Two upright posts carry the beam of a laser gantry. I need the post itself; 80 a year.

Datum is the top of the foot plate, at the post's middle. The foot, 15 mm thick, has a slot of 40.4 x 16.4 mm to locate the post before both are joined for good. A 15 mm thick gusset runs up the middle of the post's beam side, to 375 mm.

The beam is 136 mm high and bolts flat against that same side, with its middle 445 mm up. It has M8 threads 22 mm to each side of the post's middle, and 43 mm above and below its own. Its seat must be square to the foot after joining, and should carry its weight while it is bolted.

If the moving head runs into its stop, each post takes 500 N at beam height, along the beam. A hood hangs 530 mm above the datum.

The post gets joined to foot and gusset, so weldable S235 plate suits it, laser-cut with its locating tab. Bolted joints would need machined faces on every piece.

It is 16 mm thick and 100 mm wide, with the width along the beam, where the stop's force acts. At the foot, 500 N x 445 mm = 223 N m on a modulus of 16 x 100² / 6 = 26,700 mm³ gives about 8 MPa. Across its thin direction the gusset props it almost up to the beam.

A tab of 40 x 10 mm drops into the foot's slot and sets the post for welding. Welding pulls it slightly out of square, so the beam's seat is milled afterwards, 1 mm deep. The cut starts at the beam's lower edge and leaves a 1 mm shoulder for the beam to stand on.

Four 9.5 mm holes give the M8 screws room for alignment. The top ends at 525 mm, under the hood.

The part in CadQuery (millimetres):

```python
"""Gantry post.

The origin is the beam's middle, 445 mm above the foot plate's top. x runs along the beam and y points up;
the milled seat lies on z = 0, with the beam on its -z side.
"""

import cadquery as cq

CLEAR = {3: 3.4, 4: 4.5, 5: 5.5, 6: 6.6, 8: 9, 10: 11}
RAIL_Z = 740
DECK_T = 15
DECK_Z = RAIL_Z + DECK_T
MODULE_W = 135
GANTRY_T = 15
GANTRY_STOCK = 1  # milled off the foot's underside and the beam's seat after welding
GANTRY_TAB = (40, 10)  # post and gusset stand in slots of the foot
GANTRY_W = 100
GANTRY_TOP = 1295
BEAM_Z = 1215
BEAM_BOLTS = (22, 43)
BEAM_H = MODULE_W + 1

low, top = DECK_Z + GANTRY_T - BEAM_Z, GANTRY_TOP - BEAM_Z

# the beam's seat, with a shoulder to stand on
seat = (
    cq.Workplane("XY", origin=(0, -BEAM_H / 2, -GANTRY_STOCK))
    .box(GANTRY_W, top + BEAM_H / 2, GANTRY_STOCK, centered=(True, False, False))
)

post = (
    cq.Workplane("XY", origin=(0, low, -GANTRY_STOCK))
    .box(GANTRY_W, top - low, GANTRY_T + GANTRY_STOCK, centered=(True, False, False))
    .union(
        cq.Workplane("XY", origin=(0, low - GANTRY_TAB[1], -GANTRY_STOCK))
        .box(*GANTRY_TAB, GANTRY_T + GANTRY_STOCK, centered=(True, False, False))
    )
    .cut(seat)
    .faces(">Z")
    .workplane(origin=(0, 0, 0))
    .rarray(2 * BEAM_BOLTS[0], 2 * BEAM_BOLTS[1], 2, 2)
    .hole(CLEAR[8] + 0.5)
)

result = post
```
